- Stops the chisel of an air hammer when it runs free, inside the steel cap that retains it.
- Heights from the cap's floor. The floor is flat from a 31 mm hole out to 37 mm diameter, then rises as a cone to 47.5 mm at 12 mm height. Above that the bore stays 47.5 mm.
- The chisel's 25 mm body passes through the middle. Its collar, 41 mm across, has its underside at 35 mm in normal work and needs about 10 mm of free movement.
- Each free blow brings about 40 J. The peak should stay near 16 kN, or about 5 mm of give.
- It must stay in the cap when the cap is off, and come out on site with a simple drift.
- Oil, grit, frost. 3,000 a year and spares.

40 J at a 16 kN peak needs 5 mm of give, so the buffer is a thick ring of TPU, 95 Shore A, injection-moulded.

It is 25 mm high, which leaves the collar its 10 mm, and 5 mm is then a fifth of its height. With 45 mm outside and 27 mm inside, the pressure under the 41 mm collar is 16,000 / 748 = 21 MPa. Life under repeated free blows has to be tested.

The lower end copies the cap's floor and cone, so the load spreads over both. Above the cone 1.25 mm stays free all round for the material to bulge.

Three small ribs bridge that gap and press 0.15 mm into the bore. They alone hold the buffer, so it pushes in by hand. Its 27 mm bore is smaller than the cap's 31 mm hole, and the 2 mm edge that shows there takes the drift.

CAD program (FreeCAD, mm):

```python
"""Chisel buffer."""

import FreeCAD as App
import Part
from FreeCAD import Vector

CAP_FLOOR_D = 37
CAP_CONE_L = 12
CAP_BORE_D = 47.5
BUFFER_D, BUFFER_BORE, BUFFER_H = 45, 27, 25  # 95 Shore A: meets a free chisel after 10 and gives under 6; a drift through the tip pushes it out
BUFFER_RIBS, BUFFER_RIB_R, BUFFER_GRIP = 3, 1.5, 0.15  # they alone touch the cap's bore

cone = (CAP_BORE_D - CAP_FLOOR_D) / CAP_CONE_L
ribs_d = CAP_BORE_D + 2 * BUFFER_GRIP
# drawn at -x and turned round, so that each rib's seam lies inside the body
rib = Part.makeCylinder(BUFFER_RIB_R, BUFFER_H, Vector(BUFFER_RIB_R - ribs_d / 2, 0, 0))
ribs = [
    rib.rotated(Vector(0, 0, 0), Vector(0, 0, 1), 180 + i * 360 / BUFFER_RIBS)
    for i in range(BUFFER_RIBS)
]
buffer = (
    Part.makeCylinder(BUFFER_D / 2, BUFFER_H)
    .multiFuse(ribs)
    .common(Part.makeCone(CAP_FLOOR_D / 2, (CAP_FLOOR_D + cone * BUFFER_H) / 2, BUFFER_H))
    .cut(Part.makeCylinder(BUFFER_BORE / 2, BUFFER_H))
    .removeSplitter()
)

result = buffer
Part.show(result)
```
